In a 63 A relay, two fixed contacts share the current, and one conductor must carry both and lead to a measuring shunt outside the relay case. Datum is the midpoint between the contacts on the face that carries them; distances in mm, positive toward the shunt.

- Contacts: two rivets 6 apart across the bar, heads 5 across, shanks 2, with tails 0.5 high on the far face. The moving contacts press each with 3.3 N.
- Relay case: 13 wide inside, with a wall 3.0 behind the datum face. It supports the bar from -5.7 to -4.1 and in the end wall from 11.5 to 12.5, in slots 2.4 high.
- Shunt: 11.8 wide, lying on the datum face from 13.0 to 17.5. Its measured length begins at 17.5, so nothing may go further.

The path must also survive a 3 kA fault until an upstream breaker opens. Stock strip gauges only; 200,000 a year.

Two 5 mm contact heads at a pitch of 6 mm span 11 mm. An 11.8 mm wide bar holds them with 0.4 mm to spare at each edge, and it matches the shunt, which is welded across the full width.

The bar is blanked from ETP copper strip of 2.28 mm. That fits the 2.4 mm slots, and with the 0.5 mm rivet tails it stays inside the 3.0 mm behind the datum face. The section is 26.9 mm². Across the two 2 mm holes it is (11.8 - 4) x 2.28 = 17.8 mm², or 3.5 A/mm² at 63 A.

It is 23 mm long and rests in the case on both sides of the contacts. Their 6.6 N bends it with about 20 N·mm, which gives only 3 N/mm² at the holes, so the fixed contacts stay where they are set.

The shape is a plain rectangle with 1.2 mm corner radii for the die, and it needs no bend because contacts and shunt lie on the same face.

The part in OpenSCAD (millimetres):

```openscad
// Contact bar. The datum is at (0, CONTACT_X, 0): y runs toward the shunt,
// and the contact heads and the shunt lie on the underside, z = 0.

$fn = 96;

TERM_X = 11;
BAR_T = 2.28;
BAR_R = 1.2;
TONGUE_W = 6.6;
SHUNT_GAP = 6.5;
LAP = 4.5;
RELAY_X = 8.4;
RELAY_Y = -8;
RELAY_L = 37;
RELAY_WALL = 1;
CONTACT_X = 7;
CONTACT_PITCH = 6;
CONTACT_SHANK = 2;
CONTACT_BAR_END = 1.5;
STRAP_W = 2 * (TERM_X + TONGUE_W / 2 - RELAY_X);
CONTACTS = [for (s = [-1, 1]) [s * CONTACT_PITCH / 2, CONTACT_X]];
SHUNT_Y = RELAY_Y + RELAY_L / 2 + RELAY_WALL + 0.5 + LAP + SHUNT_GAP / 2;

module oblong(w, start, end) {
    translate([-w / 2, start])
        square([w, end - start]);
}

linear_extrude(height = BAR_T)
    difference() {
        offset(r = BAR_R)
            offset(delta = -BAR_R)
                oblong(STRAP_W, CONTACT_BAR_END, SHUNT_Y - SHUNT_GAP / 2 - RELAY_Y);
        for (p = CONTACTS)
            translate(p)
                circle(d = CONTACT_SHANK);
    }
```
